A pool robot's pump blows upward. This valve sends the water either out of the top or out of one flank. Positions are from the pump's axis, z up, in mm; angles in plan run anticlockwise from the left flank (+x), seen from above.

- Housing: bore radius 38 at z 138, widening to 38.5 at its top edge, z 179, which can carry the part. Windows 38 wide on both flanks, z 143 to 176.
- Above, at z 191: a fixed plate, open in two opposite quarters (0° to 90° and 180° to 270°) between radii 6 and 34.5, with 3 mm spokes.
- At 0° the top is open and both windows shut; at +90° or −90° the top is shut and one window open.
- Drive: pinion, module 1.5, 14 teeth, 57 from the axis, z 182.5 to 190.5; 0.12 N m.
- A fixed 4 mm peg at radius 43.3 and 321°, top z 182, serves for finding zero, beyond the working range.
- The impeller ends at z 133. Up to 2 kPa, fine sand, no grease.

One turning piece can do both jobs if a sleeve covers the windows and a roof covers the top. The sleeve has one port, 40 mm wide, which faces neither window at 0°. The roof has two open quarters that match the fixed plate, so a quarter turn shuts it.

I mould it in acetal, because it carries its own gear and slides wet. The 57 mm centre distance gives 62 teeth. The sleeve has 0.3 mm of radial play, a collar rests on the housing's edge, and 0.7 mm then stays free under the plate (the part is drawn 0.2 mm above the edge).

The roof's shut quarters would block the flow at 0°, so they are sunk 13 mm as troughs with sloping flanks that lead water into the open ones. A 2 mm hole drains each. A lug under the teeth meets the peg.

Shut, 2 kPa lifts it by what is closed within the sleeve: 4,540 mm² less 1,640 mm² of open quarters leaves 2,900 mm², so at most 5.8 N. At a friction of 0.3 and 40 mm radius that is 0.07 N m, against 0.53 N m from the pinion before losses.

CAD program (FreeCAD, mm):

```python
"""Diverter. At 0 its roof is open and its port shut. At 90 either way the roof shuts the top outlet, and all the water leaves by one side jet, which pushes the robot sideways with about 3.5 N, against 2 N of grip of its tracks."""

import math
import FreeCAD as App
import Part
from FreeCAD import Vector

DRAFT = 1
SIDES = (1, -1)  # left, right
MODULE, BACKLASH, FACE_WIDTH = 1.5, 0.3, 8
DIVERTER_TEETH = 62


def polar(centre, radius, angle):
    return centre[0] + radius * math.cos(math.radians(angle)), centre[1] + radius * math.sin(math.radians(angle))


SHROUD_Z = (116, 179)
SLEEVE_Z = 139
SHROUD_R = 38.5
JET = (38, 25)
JET_Z = 176
DIVERTER_GEAR_Z = 182.5
VALVE_Z, VALVE_R, VALVE_SPOKE = DIVERTER_GEAR_Z + FACE_WIDTH + 0.5, 34.5, 3  # the seat of the valve that shuts the top outlet
ROOF, TROUGH, TROUGH_DRAIN = 2.4, 13, (2, 16)  # the diverter's roof; how deep its shut quarters are sunk; their drain holes, across and off each spoke
HOME_LUG = 218
HOME_R = 43.3

ORIGIN, UP = Vector(0, 0, 0), Vector(0, 0, 1)


def lean(height, draft=DRAFT):
    return abs(height) * math.tan(math.radians(draft))


def turned(profile):
    """A section of (radius, height) points, revolved."""
    points = [Vector(r, 0, z) for r, z in profile]
    return Part.Face(Part.makePolygon(points + points[:1])).revolve(ORIGIN, UP, 360)


def peg(d, start, end, x=0, y=0, draft=DRAFT):
    """A round boss or hole, d across at start and narrowing toward end."""
    way = Vector(0, 0, math.copysign(1, end - start))
    return Part.makeCone(d / 2, d / 2 - lean(end - start, draft), abs(end - start), Vector(x, y, start), way)


def pad(size, start, end, x=0, y=0):
    """A rib, block or pocket of that size at start, narrowing toward end."""
    outlines = []
    for z, inset in ((start, 0), (end, lean(end - start))):
        a, b = size[0] / 2 - inset, size[1] / 2 - inset
        points = [Vector(x + s * a, y + t * b, z) for s, t in ((1, -1), (1, 1), (-1, 1), (-1, -1))]
        outlines.append(Part.makePolygon(points + points[:1]))
    return Part.makeLoft(outlines, True, True)


def gear_outline(teeth, z=0, tip=1.0, root=1.25):
    """Involute teeth of 20 degrees, the first along +x; tip and root in modules."""
    pitch, pressure = MODULE * teeth / 2, math.radians(20)
    base, outer, inner = pitch * math.cos(pressure), pitch + tip * MODULE, pitch - root * MODULE

    def involute(r):
        a = math.acos(min(base / r, 1))
        return math.tan(a) - a

    def half(r):
        return math.degrees((math.pi * MODULE / 4 - BACKLASH / 4) / pitch + involute(pitch) - involute(r))

    def at(r, side, k):
        return Vector(*polar((0, 0), r, 360 * k / teeth + side * half(r)), z)

    middle, edges = (inner + outer) / 2, []
    for k in range(teeth):
        edges += [
            Part.Arc(at(inner, -1, k), at(middle, -1, k), at(outer, -1, k)).toShape(),
            Part.LineSegment(at(outer, -1, k), at(outer, 1, k)).toShape(),
            Part.Arc(at(outer, 1, k), at(middle, 1, k), at(inner, 1, k)).toShape(),
            Part.LineSegment(at(inner, 1, k), at(inner, -1, (k + 1) % teeth)).toShape(),
        ]
    return Part.Wire(edges)


def gear(teeth, start):
    return Part.Face(gear_outline(teeth, start)).extrude(Vector(0, 0, FACE_WIDTH))


def valve_openings():
    """Two opposite quarters, in the diverter's roof and in the fixed plate above it: a quarter turn shuts them."""
    ring = turned([(6, VALVE_Z - 5), (VALVE_R, VALVE_Z - 5), (VALVE_R, VALVE_Z + 5), (6, VALVE_Z + 5)])
    quarter = ring.common(Part.makeBox(40, 40, 12, Vector(VALVE_SPOKE / 2, VALVE_SPOKE / 2, VALVE_Z - 6)))
    return [quarter, quarter.rotated(ORIGIN, UP, 180)]


def diverter_port():
    return pad((JET[0] + 2, 30), SLEEVE_Z - 1, JET_Z - 2, 0, SHROUD_R)


def valve_troughs(inward=0):
    """The two shut quarters of the diverter's roof, sunk with round flanks that lead the water into the open ones."""
    roof, edge, reach = DIVERTER_GEAR_Z + FACE_WIDTH - ROOF, inward - VALVE_SPOKE / 2, SHROUD_R + 6
    top, floor = roof + 2 * inward, roof - TROUGH + inward
    corner, radius = (edge + lean(top - floor), floor), TROUGH - 1 - inward
    half_turn = math.radians(90 - DRAFT) / 2
    tangent = radius * math.tan(half_turn)
    start = Vector(-reach, *polar(corner, tangent, 90 + DRAFT))
    middle = Vector(-reach, *polar(corner, radius / math.cos(half_turn) - radius, (90 + DRAFT) / 2))
    end = Vector(-reach, corner[0] + tangent, floor)
    sides = Part.makePolygon([end, Vector(-reach, reach, floor), Vector(-reach, reach, top), Vector(-reach, edge, top), start])
    section = Part.Wire([Part.Arc(start, middle, end).toShape()] + sides.Edges)
    flank = Part.Face(section).extrude(Vector(2 * reach, 0, 0))
    trough = flank.common(flank.rotated(ORIGIN, UP, 90)).common(peg(2 * (SHROUD_R - 1 - inward), top, floor - 1, draft=0.55))
    return [trough, trough.rotated(ORIGIN, UP, 180)]


top, rim = DIVERTER_GEAR_Z + FACE_WIDTH, MODULE * (DIVERTER_TEETH / 2 - 1.25) - 2.2
sleeve = turned([(0, SLEEVE_Z), (SHROUD_R - 0.8, SLEEVE_Z), (SHROUD_R - 0.3, SHROUD_Z[1] + 0.2), (SHROUD_R + 2, SHROUD_Z[1] + 0.2), (SHROUD_R + 2.1, DIVERTER_GEAR_Z), (0, DIVERTER_GEAR_Z)])
valve = gear(DIVERTER_TEETH, DIVERTER_GEAR_Z).fuse(sleeve).removeSplitter()
valve = valve.cut(peg(2 * SHROUD_R - 5.6, SLEEVE_Z - 1, top - ROOF, draft=0.55))
valve = valve.cut(turned([(SHROUD_R, DIVERTER_GEAR_Z + 1.6), (rim, DIVERTER_GEAR_Z + 1.6), (rim + 0.1, top + 1), (SHROUD_R - 0.1, top + 1)]))
valve = valve.multiFuse(valve_troughs()).removeSplitter()
for opening in [diverter_port(), *valve_openings(), *valve_troughs(ROOF)]:
    valve = valve.cut(opening)
for s in SIDES:
    valve = valve.cut(peg(TROUGH_DRAIN[0], top - ROOF - TROUGH - 1, top, s * TROUGH_DRAIN[1], -s * TROUGH_DRAIN[1], -DRAFT))
lug = pad((5, 3), DIVERTER_GEAR_Z, SHROUD_Z[1] + 0.7, HOME_R - 1.3, 0)
valve = valve.fuse(lug.rotated(ORIGIN, UP, HOME_LUG)).removeSplitter()

result = valve
Part.show(result)
```
